- The face that users bolt their tools to, at the end of a robot arm.
- Datum: the output face of the last reducer, with its axis. Angles start at the tool's dowel.
- Reducer: a 20 mm pilot, 2 mm high; six M3 threads on a 31.5 mm circle at 74, 106, 164, 196, 254 and 286 degrees.
- Tool side: ISO 9409-1-31.5-4-M5, with a 40 mm outer pilot, a 20 mm recess, four M5 threads at 45 degrees and every 90 on, and a 5 mm dowel hole, all on the 31.5 mm circle.
- The tool's face may lie 12 mm at most from the reducer.
- Load: 7 kg plus a 0.8 kg gripper; 23 N m of peak twist.
- Tools are changed often, and the face is washed down.
- 3,000 a year.

Both bolt patterns share one 31.5 mm circle, so they have to interleave. The M3 heads fit between the tool's threads with about 2.4 mm of metal left.

Thickness is 10 mm. It gives the M5 threads twice their diameter, and it splits evenly at the M3 screws: 5 mm to sink the head below the tool's face and 5 mm to clamp. With 2.5 kN in each screw and a friction of 0.15, the joint holds 6 × 2.5 × 0.15 × 15.75 = 35 N m, against 23.

Stainless 303 turns well, resists washing and keeps its threads through many tool changes better than aluminium. The part is turned, then drilled, tapped and reamed, and passivated.

The rear recess is 20.04 mm wide and 2.5 mm deep, so it centres on the pilot without bottoming. The front recess is 4 mm deep, which leaves a 3.5 mm web. A drilled dot on the rim marks zero.

CAD program (CadQuery, mm):

```python
"""Tool flange."""

import math
import cadquery as cq


def polar(r, angle):
    return r * math.cos(math.radians(angle)), r * math.sin(math.radians(angle))


def drill_point(d):
    return d / 2 / math.tan(math.radians(DRILL_POINT / 2))


FLANGE_X = 80
LEAD_IN = 0.4
SLIP = 0.04
SPIGOT = 2
DRILL_POINT = 140
CLEAR = {2: 2.4, 2.5: 2.9, 3: 3.4, 4: 4.5, 5: 5.5, 6: 6.6, 10: 11}
HEAD = {2: 3.8, 2.5: 4.5, 3: 5.5, 4: 7, 5: 8.5, 6: 10, 8: 13, 10: 16}  # ISO 4762
MARK_D, MARK = 2, 0.5  # two drilled dots meet across each joint at zero
REDUCER_6_PILOT = 20
J6_X = 70
TOOL_D, TOOL_PCD, TOOL_SCREW, TOOL_RECESS_D, TOOL_RECESS, TOOL_DOWEL = 40, 31.5, 5, 20, 4, 5
TOOL_FLANGE = FLANGE_X - J6_X
FLANGE_SPOTS = [polar(TOOL_PCD / 2, a + b) for a in (90, 180, 270) for b in (-16, 16)]

pilot_recess = cq.Workplane("XY").circle((REDUCER_6_PILOT + SLIP) / 2).extrude(SPIGOT + 0.5)
tool_recess = (
    cq.Workplane("XY", origin=(0, 0, TOOL_FLANGE - TOOL_RECESS))
    .circle(TOOL_RECESS_D / 2)
    .extrude(TOOL_RECESS)
)

flange = (
    cq.Workplane("XY")
    .circle(TOOL_D / 2)
    .extrude(TOOL_FLANGE)
    .cut(pilot_recess)
    .cut(tool_recess)
    .faces("<Z or >Z")
    .edges()
    .chamfer(LEAD_IN)
)

flange = (
    flange.faces(">Z")
    .workplane(origin=(0, 0, TOOL_FLANGE))
    .pushPoints(FLANGE_SPOTS)
    .cboreHole(CLEAR[3], HEAD[3] + 0.5, TOOL_FLANGE / 2)
    .polarArray(TOOL_PCD / 2, 45, 360, 4)
    .hole(TOOL_SCREW)
    .pushPoints([(TOOL_PCD / 2, 0)])
    .hole(TOOL_DOWEL)
)

zero_mark = (
    cq.Workplane("XY", origin=(TOOL_D / 2, 0, TOOL_FLANGE / 4))
    .polyline([(MARK, 0), (MARK, MARK_D / 2), (-MARK, MARK_D / 2), (-MARK - drill_point(MARK_D), 0)])
    .close()
    .revolve(360, (0, 0, 0), (1, 0, 0))
)

result = flange.cut(zero_mark)
```
